Thumb control for a toy drone's remote: the visible top of a bought two-axis stick. 100,000 a year, two to a remote. All heights are from the stick's pivot.

- The lever is 4 mm across with two flats 3 mm apart, and ends at 18 mm. The part is pushed on by hand, with no glue or screw, and must not work loose or turn.
- It tilts 25° on each axis, both at once at the corners.
- The surrounding ring's throat is 25.6 mm across, with its lower edge at 8.5 mm and its upper edge at 9.4 mm; from there the ring flares to 32 mm across at 12.3 mm. At rest no gap there should let in more than grit.
- The stick's housing is 16 × 16 mm up to 4.4 mm, with potentiometers 9.6 mm long in the middle of two sides, out to 10.9 mm and up to 3.8 mm.
- The circuit board is at -6.4 mm.
- The thumb should find its place without looking. The remote's depth allows up to 25 mm above the pivot.

Because the stick turns about a point, the cover is part of a sphere round that point: radius 15 mm, 1.2 mm thick. Its gap to the ring, about 0.4 mm at the throat's lower edge, then stays the same up to a tilt of about 18°. Beyond that the rim lifts past the throat on one side and the gap opens, until the stick is let go.

The dome ends 16° above the pivot. With both axes at full throw the tilt is 35°, and the rim dips to 15 × sin 19° = 4.9 mm below the pivot, still 1.5 mm above the board. Inside, its 13.8 mm radius clears the housing and the potentiometers.

A knob 9.4 mm across, which clears the throat's upper edge by about 0.25 mm with both axes at full throw, rises to 22 mm, with a 1 mm hollow for the thumb. Below it a socket with flats takes the lever, 0.1 mm loose, so it slides on straight and cannot turn. Two small ribs stand 0.1 mm into the lever's flats and are crushed as it goes on, which holds it without a close moulding tolerance.

It is ABS, injection moulded and parted at the dome's edge, so no line crosses the surface that shows.

CAD program (build123d, mm):

```python
"""Stick cap. Its origin is the stick's pivot."""

import math
from build123d import *

DRAFT = 0.7
CRUSH = 0.1
FACE = 32.5
DOME = 15
KNOB = 9.4
STICK_Z = FACE - 11
STICK_TOP = FACE + 11
LEVER = (4, 3, 18)
SKIRT_ANGLE = 16  # the dome ends this far above its pivot, and clears the board's parts with both axes at full throw
CUT = Mode.SUBTRACT


def both(*points):
    return [(side * x, y) for x, y in points for side in (-1, 1)]


def tan(degrees):
    return math.tan(math.radians(degrees))


def peg(d, root, tip, draft=DRAFT, mode=Mode.ADD):
    """A boss or hole along z: d across at its tip, wider toward its root."""
    radii = (d / 2 + abs(tip - root) * tan(draft), d / 2)[:: 1 if tip > root else -1]
    with Locations((0, 0, (root + tip) / 2)):
        if draft:
            Cone(*radii, abs(tip - root), mode=mode)
        else:
            Cylinder(d / 2, abs(tip - root), mode=mode)


def lever_end(play, z0, z1, mode):
    with BuildSketch(Plane.XY.offset(z0)) as section:
        Circle((LEVER[0] + play) / 2)
        Rectangle(LEVER[1] + play, LEVER[0] + 1, mode=Mode.INTERSECT)
    extrude(section.sketch, amount=z1 - z0, mode=mode)


top = STICK_TOP - STICK_Z
with BuildPart() as cap:
    Sphere(DOME, arc_size1=SKIRT_ANGLE, align=None)
    Sphere(DOME - 1.2, mode=CUT)
    peg(KNOB, DOME - 1.6, top, 1.5)
    fillet(cap.edges().group_by(Axis.Z)[-1], 0.9)
    with Locations((0, 0, top + 5)):
        Sphere(6, mode=CUT)  # hollow for the thumb
    peg(LEVER[0] + 2.4, DOME, 9, 1)
    lever_end(0.1, 9, LEVER[2], CUT)
    with Locations(*both((LEVER[1] / 2 + 0.4 - CRUSH, 0))):
        peg(0.8, LEVER[2], 10.5, 0)  # ribs that are crushed on the lever's flats

result = cap.part
```
